- Keeps the wires to a robot's tool away from a hollow motor shaft that spins round them at up to 6,700 rpm. The part itself turns slowly with the tool, at 133 rpm at most.
- Datum: a shoulder in the tool flange, on the shaft's axis.
- Lower end: stands on that shoulder in a bore of Ø10.06, 8.5 mm long.
- Upper end: runs in the inner ring of a 10 × 15 × 4 ball bearing, from 97.5 to 101.5 mm.
- In between, the spinning bore is Ø12 at its narrowest and Ø13 above.
- Inside, a fixed Ø7 tube carries the wires and must not touch.
- No load but its own weight and the bearing's drag.
- Grease nearby; wires are drawn past both ends.
- 400 a year.

This wants to be a plain tube: Ø10 for the bearing, and 101.5 mm long from the shoulder to the bearing's far side.

The wall is the real choice. At 0.5 mm the bore is Ø9, which leaves 1 mm all round the fixed Ø7 tube. Outside there is also 1 mm to the spinning Ø12 bore. A thicker wall would only eat into the inner gap, and there is no load that asks for it.

Precision stainless tube comes close to size and doesn't rust where no one can look. It is sawn to length from slightly larger stock, and the outside is ground to fit the bearing. The ends are polished so that they can't cut a wire.

Adhesive in the 8.5 mm seat holds it. The bearing steadies the other end, which would otherwise stand about 90 mm free inside a spinning shaft.

CAD program (build123d, mm):

```python
"""J6 liner."""

import math
from collections import namedtuple
from build123d import *

FLANGE_Z = -68  # wrist centre to the tool face


def polar(r, angle, centre=(0, 0)):
    return centre[0] + r * math.cos(math.radians(angle)), centre[1] + r * math.sin(math.radians(angle))


def ring(pcd, count, start=0, centre=(0, 0)):
    return [polar(pcd / 2, start + 360 * k / count, centre) for k in range(count)]


def sleeve(outer, inner, zs):
    with BuildPart() as part:
        with BuildSketch(Plane.XY.offset(zs[0])):
            Circle(outer / 2)
            Circle(inner / 2, mode=Mode.SUBTRACT)
        extrude(amount=zs[1] - zs[0])
    return part.part


Unit = namedtuple("Unit", "od flange screw spots spigot back body top out_d face out_screw out_spots cup bore tail dowel dowel_spot out_dowel out_dowels")
UNIT_14 = Unit(62, 13, 3, ring(54, 6), 46, 22, 46, 13, 44, 13.5, 3, ring(33, 8, 22.5), 36, 14, 23, 3, polar(27, 30), 3, [(-16.5, 0)])
J6_SOCKET = 8
WRIST_TOP = 31
WRIST_END = -44
SHIELD_T = 4
SHIELD_TOP = WRIST_TOP + SHIELD_T
LINER_BEARING = (10, 15, 4)
SHAFT_ZS = (WRIST_END + UNIT_14.tail - J6_SOCKET + 0.5, SHIELD_TOP + 6)
PILOT_FLOOR = FLANGE_Z + 6.2
LINER_Z = PILOT_FLOOR + 1.3
J6_LINER = LINER_BEARING[0], 0.5, SHAFT_ZS[1] - LINER_Z  # tube diameter, wall, length

d, wall, length = J6_LINER

result = sleeve(d, d - 2 * wall, (0, length))
```
